- Top cover and load floor of a small greenhouse vehicle. It carries either strapped crates or a spray tank, and keeps water off the electrics below.
- Datum: centre of the chassis, on the plane of the supports. The chassis is 490 wide (x) and 970 long (y).
- Supports: two rails at x = ±194 to ±245, full length; two wall lips at x = ±137 to ±156, about 850 long; two narrow cross bearers at y = ±64 to ±75, between the walls.
- Room below, between the walls: 8 mm over the lead fuses and the pumps, and 3 mm over the top edge of a bulkhead at y = 295.
- M6 threads in the rails at (±219.6, ±459.6) for the deck, and at (±205, ±218) and (±205, ±276) for load locators that stand on it.
- Load: 1,325 N in crates 550 long and 360 wide, so their long edges press at x = ±180. Or a full tank of about 75 kg, with liquid 335 deep, which rests on the middle too.
- Wet, with spray chemicals and hosing.
- It comes off for service.
- 60 a year.

The crates' long edges land between a wall lip and a rail, over a gap of only 38 mm. Half the load on one 550 mm edge is 1.2 N/mm. In 1.52 mm sheet that gives about 28 MPa of bending, far below the yield of 5052-H32. The full tank bends the sheet more: 335 mm of liquid presses with 3.3 kPa on the 274 mm between the wall lips. Even without the bearers' help that gives about 80 MPa, still under half the yield of 193 MPa, so strength asks for no ribs or folds.

Sag is the weak spot. Without the bearers' help the same strip dips about 10 mm under the full tank, and there are only 8 mm over the fuses and pumps. The bearers hold it up near them, and so does the bulkhead once the sheet has come down 3 mm, but how much dip is left is not worked out. Measure it with a full tank before the first batch. If the sheet comes near the fuses or pumps, it must be 3.04 mm thick: that cuts the sag to an eighth, and at 3.9 kg one person still lifts it off.

That leaves a flat blank, 490 × 970 mm with 2 mm corners, cut by laser in one pass. 5052 stands the wet without a coating. The plate weighs about 1.9 kg, so one person lifts it off.

All twelve holes are 7 mm for M6 screws. The half millimetre all round takes up the scatter of threads that sit in two separate rails. Four corner screws hold the deck itself; the other eight holes let the locators' screws through to the rails, so strap forces do not pull on the thin sheet.

The model, in build123d:

```python
"""Deck."""

from build123d import *

SKIN_T = 1.52
TUBE = 50.8
M6_HOLE = 6.6
LENGTH = 970
WIDTH = 490
HALF, MID = WIDTH / 2, LENGTH / 2
RAIL_X = HALF - TUBE / 2
CORNER_Y = MID - TUBE / 2
LOCATOR_Y = 283
LOCATOR_SCREW_X = 205
LOCATOR_SCREWS = (7, 65)
SIDES = (1, -1)


def holes(places, d, depth=None):
    with Locations(*places):
        Hole(d / 2, depth)


LOCATOR_SCREWS_Y = [e * (LOCATOR_Y - y) for e in SIDES for y in LOCATOR_SCREWS]
DECK_SCREWS = [(s * RAIL_X, e * CORNER_Y) for s in SIDES for e in SIDES]
LOCATOR_HOLES = [(s * LOCATOR_SCREW_X, y) for s in SIDES for y in LOCATOR_SCREWS_Y]

with BuildPart() as deck:
    with BuildSketch():
        RectangleRounded(WIDTH, LENGTH, 2)
    extrude(amount=SKIN_T)
    holes(DECK_SCREWS + LOCATOR_HOLES, M6_HOLE + 0.4)

result = deck.part
```
